Two valve motors hang below the oil block of a knee damper and must stay dry when the leg is under water; this piece closes them in, and 1,000 are needed a year. From the damper's lower pivot (z up its axis), the motors are 12 mm across, with flats at front and back 10.4 mm apart, 6.5 mm to either side and 20 mm behind, from z = 13.5 to 46.5; the body there has a flat back 14.5 mm behind the axis, starting at z = 12. The block above reaches 27 mm back, 17 mm left and 19 mm right, bulging to 27 mm right further forward, with an M3 thread in its back at z = 74.5. A radio box starts at z = 71 on the left, a 36 mm wide plate at z = 86.5 on the back, its lower corners cut off by 7 mm at 45 degrees; two motor leads leave downward through a 12 mm wide rubber grommet.

A curved, thin box at 1,000 a year suits a mould, and PC-ABS takes knocks. The wall is 1.6 mm.

The cover is open to the front, where the damper's own flat back closes it, so it draws straight off its core. The left wall spreads by 0.3 mm towards the opening for draft; the right wall follows the block's bulge and leans far more. Its floor passes under the body at z = 10, and its sides and back lap over the block, which gives soft sealant a broad face there; below the block the rim laps the body by only 1 mm. That sealant can be cut for service.

One 3.4 mm hole takes the M3 screw. The upper edge stops at z = 70 on the left, below the radio box, and follows the plate on the back with 0.3 mm of gap; on the right it runs up to z = 106.

The grommet's notch opens to the front edge, so the grommet slides in with the leads in it. Inside corners at the floor have a 1 mm radius.

The model, in CadQuery:

```python
"""Motor cover."""

import cadquery as cq

CORNER_R = 1  # inside corners of the moulded covers
BARREL_TOP = 132.5
BLOCK_LEFT = -17
BLOCK_RIGHT = 19
BLOCK_BACK = -27
FLARE = ((16, BARREL_TOP), (26.6, 104))  # x, z of the slope above the block's bulge on the right
FIN_W = 36
FIN_LOW = 86.5
COVER_WALL = 1.6
COVER_LOW = 10
COVER_FRONT = -13.5
COVER_SCREW_Z = 74.5
RADIO_AT = (-13.5, 89)
RADIO_L = 36

COVER_BACK = BLOCK_BACK - COVER_WALL
COVER_WING, COVER_NOTCH = FLARE[1][1] + 2, RADIO_AT[1] - RADIO_L / 2 - 1  # the upper ends of its right and left wall
GROMMET_PLAN = [(6, -20), (6.3, COVER_FRONT), (-6.3, COVER_FRONT), (-6, -20)]


def side(low, front, rise=0.5):
    points = [(COVER_BACK - 1, low + rise), (front, low), (front, 120), (COVER_BACK - 1, 120)]
    return cq.Workplane("YZ").polyline(points).close().extrude(40, both=True)


def motor_cover_bodies():
    """Outside and room. The box covers the motors, the apron and wing the block; its rim laps the body all round and is bedded in sealant."""
    left, right, wall = BLOCK_LEFT - 0.2, BLOCK_RIGHT + 0.2, COVER_WALL

    fins = (
        cq.Workplane("XZ")
        .polyline([
            (-30, 120), (-30, COVER_NOTCH), (left + 1.4, COVER_NOTCH), (left + 1.4, FIN_LOW + 3.4),
            (-FIN_W / 2 + 3.2, FIN_LOW + 3.4), (-FIN_W / 2 + 6.9, FIN_LOW - 0.3),
            (FIN_W / 2 - 6.9, FIN_LOW - 0.3), (FIN_W / 2 + 0.3, FIN_LOW + 6.9), (FIN_W / 2 + 0.3, 120),
        ])
        .close()
        .extrude(40)
        .edges(cq.selectors.BoxSelector((-12, -21, FIN_LOW - 1), (12, -19, FIN_LOW + 1)))
        .fillet(4)
        .edges(cq.selectors.BoxSelector((FIN_W / 2, -21, FIN_LOW + 6), (FIN_W / 2 + 1, -19, FIN_LOW + 8)))
        .fillet(8)
    )
    outside = (
        cq.Workplane("XY")
        .polyline([(left - wall, COVER_BACK), (right + 1, COVER_BACK), (right + 7.2, COVER_FRONT), (left - wall - 0.3, COVER_FRONT)])
        .close()
        .extrude(COVER_WING)
        .edges("|Z and <Y")
        .fillet(3)
        .intersect(side(COVER_LOW, COVER_FRONT))
        .cut(fins)  # it follows the finned plate
    )

    grommet = cq.Workplane("XY").polyline(GROMMET_PLAN).close().extrude(20).edges("|Z and <Y").fillet(2)
    screw = cq.Workplane("XZ", origin=(0, BLOCK_BACK + 1, COVER_SCREW_Z)).circle(3.4 / 2).extrude(4)
    room = (
        cq.Workplane("XY")
        .polyline([(left, BLOCK_BACK), (right - 0.2, BLOCK_BACK), (right + 5.9, COVER_FRONT + 1), (left - 0.3, COVER_FRONT + 1)])
        .close()
        .extrude(120)
        .edges("|Z and <Y")
        .fillet(1.5)
        .intersect(side(COVER_LOW + wall, COVER_FRONT + 1))
        .faces("<Z")
        .edges("not >Y")
        .fillet(CORNER_R)
        .union(grommet)
        .union(screw)
    )
    return outside, room


outside, room = motor_cover_bodies()
result = outside.cut(room)
```
